- Top plate of a quadcopter, carrying two battery packs: 4.3 kg, together up to 190 x 140 mm, strapped down.
- Datum: centre, y forward. M3 supports at (±99.7, ±99.7), (±40, ±70), (±17.5, 135) and (±16, -135) mm.
- Two XT90 panel plugs at (±20.3, -124): keyed shells 20.8 x 10 mm, screws 28 mm apart.
- Two camera brackets 3 mm thick at x ±11, y 117, with upright tabs 10 mm long. The lens between them tilts 40° up from y 128.
- Front corner covers fit round 90° corners at (±103.5, 103.5). Each has two 3 mm pegs, at (77.4, 84.6) and (84.6, 77.4) on the right, mirrored on the left.
- Full thrust loads the deck with 4.8 times the packs' weight when the aircraft flies without payload, and 2.2 times with its 7.5 kg payload.
- Warm circuit boards are close below. Two antennas are close behind the tail, and one of them rises above the deck.
- 1,000 a year.

Full thrust without payload puts about 200 N on the deck. Taken as a beam over the 140 mm between the inner supports, with 103 mm of width left at the middle, 3 mm of thickness sees about 23 MPa. Phenolic laminate carries that easily, weighs half as much as aluminium, insulates the plugs and doesn't screen the antennas. It is routed from sheet.

The waist is 141 mm wide, to match the packs, and four wings reach out to the corner posts. Windows lighten the wings and ends, and two more flank the centre. The tips of the front wing windows take the covers' pegs.

Rows of 22 x 4 mm slots take the straps. The four screw holes under the packs are countersunk so that no screw head presses on a cell. Both plug windows face the same way, so polarity can't be confused. The front edge is cut back between two horns to let the lens tilt up.

The part in CadQuery (millimetres):

```python
"""Deck."""

import math
import cadquery as cq

M25_CLEAR = 2.7
M3_CLEAR = 3.2
CORNER = 1.6  # least inside radius of the windows; the reliefs of the tab slots have 1.4
PLATE = 3
POST_R = 141
NOSE_POST, SIDE_POST, TAIL_POST = (17.5, 135), (40, 70), (16, -135)
END_POSTS = [(side * x, y) for x, y in (NOSE_POST, TAIL_POST) for side in (1, -1)]
SIDE_POSTS = [(side * SIDE_POST[0], end * SIDE_POST[1]) for end in (1, -1) for side in (1, -1)]
FLUSH_HEAD_D = 6.72  # ISO 10642 M3, flush under the packs
WING = [(90, 103.5, 4), (103.5, 103.5, 4), (103.5, 90, 4), (70.5, 33, 6)]
DECK_NOSE = [(7, 130, 8), (22.5, 145.5, 3.5), (22.5, 111, 3), (56, 82, 3)]
DECK_TAIL = [(58, -85, 3), (41, -120, 5), (41, -133, 4), (18, -141, 5), (8, -136, 6)]
NOSE_WINDOW = [(31, 75, 4), (50, 81, 2), (31, 98, CORNER)]
TAIL_WINDOW = [(32.5, -76, 4), (53, -87, 2), (40, -113, 2), (32.5, -113, 2)]
VENT_WINDOW = [(12, -62, 2), (21, -62, 2), (21, -103, 2), (15, -103, 2), (12, -94, 4)]
WING_WINDOW = [(92, 87, CORNER), (69, 47, CORNER), (61, 56, CORNER)]
STACK_WINDOW_X, STACK_WINDOW = 25, (9, 38)
SLOT_W, STRAP_L, STRAP_PITCH, STRAP_X, SHORT_STRAP_X = 4, 22, 33, 62, 46
DECK_SLOTS = [((26, 58), (26, 100)), ((34, 62), (56, 45)), ((13, 49), (40, 29))]
TIE_HOLES = [(9, 57), (33, 45)]
CAMERA_W = 19
CHEEK_Y = 117
TAB_L = 10
TAB_PLAY = 0.1
SLOT_RELIEF = 2.8
CHEEK_X = (CAMERA_W + PLATE) / 2
PLUG_AT = (20.3, -124)
PLUG = (20.8, 10)
PLUG_KEY = 2.6
PLUG_SCREWS = 28
PLUG_PLAY = 0.15


def rounded(points):
    """A polygon with rounded corners; a third number at a point is the radius there."""
    outline = cq.Wire.makePolygon([cq.Vector(p[0], p[1], 0) for p in points], close=True)
    face = cq.Face.makeFromWires(outline)
    for x, y, r in (p for p in points if len(p) > 2 and p[2]):
        corner = min(face.Vertices(), key=lambda v: math.hypot(v.X - x, v.Y - y))
        face = face.fillet2D(r, [corner])
    return face.outerWire()


def flip(points, x=1, y=1):
    return [(p[0] * x, p[1] * y, *p[2:]) for p in points]


def both_sides(half):
    return half + flip(half, x=-1)[::-1]


def both_ends(front):
    return front + flip(front, y=-1)[::-1]


def plate(outlines):
    return cq.Workplane("XY").newObject(outlines).toPending().extrude(PLATE)


def tab_slots():
    """Slots for the tabs of the camera cheeks; a router needs reliefs to leave their ends flat."""
    width, length = PLATE + TAB_PLAY, TAB_L + TAB_PLAY
    relief_y = (length - SLOT_RELIEF) / 2
    cheeks = [(CHEEK_X, CHEEK_Y), (-CHEEK_X, CHEEK_Y)]
    slots = cq.Workplane("XY").pushPoints(cheeks).rect(width, length).extrude(PLATE)
    reliefs = (
        cq.Workplane("XY")
        .pushPoints([(x, y + end * relief_y) for x, y in cheeks for end in (1, -1)])
        .slot2D(width + SLOT_RELIEF, SLOT_RELIEF)
        .extrude(PLATE)
    )
    return slots.union(reliefs)


def plug_outline(grow=0):
    """The keyed section of an XT90's shell."""
    x, y, key, corner = PLUG[0] / 2 + grow, PLUG[1] / 2 + grow, PLUG_KEY + 0.6 * grow, CORNER + grow
    return rounded(both_ends([(-x, y, corner), (x - key, y, corner), (x, y - key, corner)]))


quarters = [(1, 1), (-1, 1), (-1, -1), (1, -1)]
plugs = [PLUG_AT, *flip([PLUG_AT], x=-1)]

deck = plate([rounded(both_sides(DECK_NOSE + both_ends(WING) + DECK_TAIL))])

# windows
windows = []
for side in (1, -1):
    for window in (NOSE_WINDOW, TAIL_WINDOW, VENT_WINDOW):
        windows.append(rounded(flip(window, x=side)))
for x, y in quarters:
    windows.append(rounded(flip(WING_WINDOW, x, y)))
    windows.append(rounded(flip([(b, a, r) for a, b, r in WING_WINDOW], x, y)))
for x, y in plugs:
    windows.append(plug_outline(PLUG_PLAY).translate(cq.Vector(x, y, 0)))  # both the same way round
stack_windows = (
    cq.Workplane("XY")
    .pushPoints([(STACK_WINDOW_X, 0), (-STACK_WINDOW_X, 0)])
    .rect(*STACK_WINDOW)
    .extrude(PLATE)
    .edges("|Z")
    .fillet(2)
)
deck = deck.cut(plate(windows)).cut(stack_windows).cut(tab_slots())

# slots for battery straps
deck = (
    deck.rarray(STRAP_X, STRAP_PITCH, 3, 3)
    .slot2D(STRAP_L, SLOT_W, 90)
    .cutBlind(PLATE)
    .pushPoints([(SHORT_STRAP_X, 0), (-SHORT_STRAP_X, 0)])
    .slot2D(STRAP_L, SLOT_W, 90)
    .cutBlind(PLATE)
)
for x, y in quarters:
    for (x1, y1), (x2, y2) in (flip(slot, x, y) for slot in DECK_SLOTS):
        deck = (
            deck.pushPoints([((x1 + x2) / 2, (y1 + y2) / 2)])
            .slot2D(
                math.hypot(x2 - x1, y2 - y1) + SLOT_W,
                SLOT_W,
                math.degrees(math.atan2(y2 - y1, x2 - x1)),
            )
            .cutBlind(PLATE)
        )

result = (
    deck.faces(">Z")
    .workplane(origin=(0, 0, PLATE))
    .pushPoints(END_POSTS + [p for x, y in quarters for p in flip(TIE_HOLES, x, y)])
    .hole(M3_CLEAR)
    .pushPoints(SIDE_POSTS)
    .cskHole(M3_CLEAR, FLUSH_HEAD_D, 90)
    .polarArray(POST_R, 45, 360, 4)
    .hole(M3_CLEAR)
    .pushPoints([(x + side * PLUG_SCREWS / 2, y) for x, y in plugs for side in (1, -1)])
    .hole(M25_CLEAR)
)
```
